Needed: the first sun gear of an excavator's travel drive, 3,000 a year. It carries the hydraulic motor's torque through the middle of the second stage to the first stage's three planets. Distances run outboard from the motor shaft's end face.

- A loose sleeve reaches 23 mm past that face. Its inner spline has 23 teeth, module 1.5, 20°.
- From 23.5 to 147 mm the part runs through a 39 mm bore that turns more slowly. It is fitted from outboard, through an 86 mm opening in the planet carrier.
- Planets: at 120° on 90 mm centres, 34 teeth, module 4, 20°, shift -0.4, from 149.7 to 183.7 mm. The ratio needs 11 teeth on the sun.
- A flat bronze thrust plate, 108 mm across, lies at 200 mm.
- Torque 880 N m both ways at up to 1,250 rpm; less torque at up to 1,900 rpm.
- The planets must share the load. Gear oil, -20 to 90 °C.

With 11 teeth, an unshifted gear would be undercut at its roots. The shift must exceed 1 - 11 x sin²20° / 2 = 0.36, so it is 0.4. The planets' -0.4 cancels it and keeps the centres at 90 mm.

Gear, shank and spline are one piece of 20MnCr5, turned, hobbed, case-hardened and ground. The 37.5 mm spline goes through the 39 mm bore first; the 55.2 mm gear stays outboard of it.

- The 36.4 mm shank clears the bore by 1.3 mm a side. It lies 0.4 mm below the gear's roots, so the hob runs out freely.
- Behind the spline a 30.55 mm neck does the same for the finer hob. It is the weakest section: 16 x 880 N m / (π x 30.55³) gives about 157 MPa in shear.
- The gear is 37.9 mm long and overlaps the 34 mm planets at both ends.

At 199 mm overall, the part has 0.5 mm free at each end. With no bearing and a loose sleeve, it settles between the three planets.

CAD program (CadQuery, mm):

```python
"""Input sun, drawn along z. The motor shaft's end face lies at z = -261.5, and outboard is toward -z."""

from math import acos, cos, degrees, pi, radians, sin, tan
import cadquery as cq


class Gear:
    def __init__(self, module, teeth, shift=0, backlash=0.1):
        self.module = module
        self.teeth = teeth
        self.shift = shift
        self.backlash = backlash


COVER_FLOOR = -464.5
THRUST_T = 6
SUN1 = Gear(4, 11, 0.4, 0.15)
DRIVE_SPLINE = Gear(1.5, 23)
WASHER_T = 2
END_PLAY = 0.4
STAGE1_Z = -409  # the planet carrier's face just inboard of the planets
STAGE1_CAGES, STAGE1_CAGE_W = 1, 34
SHAFT_END = -261.5


def polar(r, angle):
    return (r * cos(radians(angle)), r * sin(radians(angle)))


def tip_r(gear):
    return gear.module * (gear.teeth / 2 + gear.shift + 1)


def root_r(gear):
    return gear.module * (gear.teeth / 2 + gear.shift - 1.25)


def flank(gear, inner, outer, shares=(0, 0.2, 0.45, 0.7, 1)):
    """Radius and half angle of a tooth, at places up its involute."""
    pitch, pressure = gear.module * gear.teeth / 2, radians(20)
    base = pitch * cos(pressure)
    half = (gear.module * (pi / 2 + 2 * gear.shift * tan(pressure)) - gear.backlash) / (2 * pitch) + tan(pressure) - pressure
    radii = [inner + (outer - inner) * share for share in shares]
    return [(r, degrees(half - tan(a := acos(min(1, base / r))) + a)) for r in radii]


def curved_teeth(gear, side, z):
    """Outline at height z of a wheel with this flank and a tooth on +x."""
    (root, foot), (tip, land), step = side[0], side[-1], 360 / gear.teeth
    wheel = cq.Workplane("XY", origin=(0, 0, z)).moveTo(*polar(root, -foot))
    for k in range(gear.teeth):
        middle = k * step
        if k:
            wheel = wheel.lineTo(*polar(root, middle - foot))
        wheel = (
            wheel.spline([polar(r, middle - a) for r, a in side[1:]], includeCurrent=True)
            .threePointArc(polar(tip, middle), polar(tip, middle + land))
            .spline([polar(r, middle + a) for r, a in side[-2::-1]], includeCurrent=True)
        )
    return wheel.close()


def teeth(gear, z):
    """Outline of a hobbed wheel."""
    side = flank(gear, root_r(gear) + 0.3 * gear.module, tip_r(gear))
    foot = min(side[0][1] + degrees(0.22 * gear.module / root_r(gear)), 0.48 * 360 / gear.teeth)
    return curved_teeth(gear, [(root_r(gear), foot), *side], z)


STAGE1_WINDOW = STAGE1_CAGES * STAGE1_CAGE_W + 2 * WASHER_T + END_PLAY
THRUST_Z = COVER_FLOOR - THRUST_T / 2


def hobbed(outline, *wheels):
    """A turned blank with teeth between two heights: each wheel is (gear, from, to)."""
    blank = cq.Workplane("XZ").polyline(outline).close().revolve(360, (0, 0, 0), (0, 1, 0))
    for gear, low, high in wheels:
        spaces = teeth(gear, low).moveTo(0, 0).circle(tip_r(gear) + 1).extrude(high - low)
        blank = blank.cut(spaces)
    return blank


DRIVE_NECK_R, DRIVE_SPLINE_L = root_r(DRIVE_SPLINE) - 0.1, 20
SUN1_TOP, SUN1_END, SUN1_SHANK_R = SHAFT_END - 0.5, THRUST_Z + THRUST_T + 0.5, root_r(SUN1) - 0.4
SUN1_TEETH = [(DRIVE_SPLINE, SUN1_TOP - DRIVE_SPLINE_L, SUN1_TOP), (SUN1, STAGE1_Z - STAGE1_WINDOW, STAGE1_Z - 0.5)]

(_, spline_end, _), (_, low, high) = SUN1_TEETH

result = hobbed(
    [
        (0, SUN1_TOP),
        (tip_r(DRIVE_SPLINE) - 1, SUN1_TOP),
        (tip_r(DRIVE_SPLINE), SUN1_TOP - 1),
        (tip_r(DRIVE_SPLINE), spline_end),
        (DRIVE_NECK_R, spline_end),
        (DRIVE_NECK_R, spline_end - 14),
        (SUN1_SHANK_R, spline_end - 22),
        (SUN1_SHANK_R, high),
        (tip_r(SUN1), high),
        (tip_r(SUN1), low),
        (SUN1_SHANK_R, low),
        (SUN1_SHANK_R, SUN1_END + 2),
        (SUN1_SHANK_R - 2, SUN1_END),
        (0, SUN1_END),
    ],
    *SUN1_TEETH,
)
```
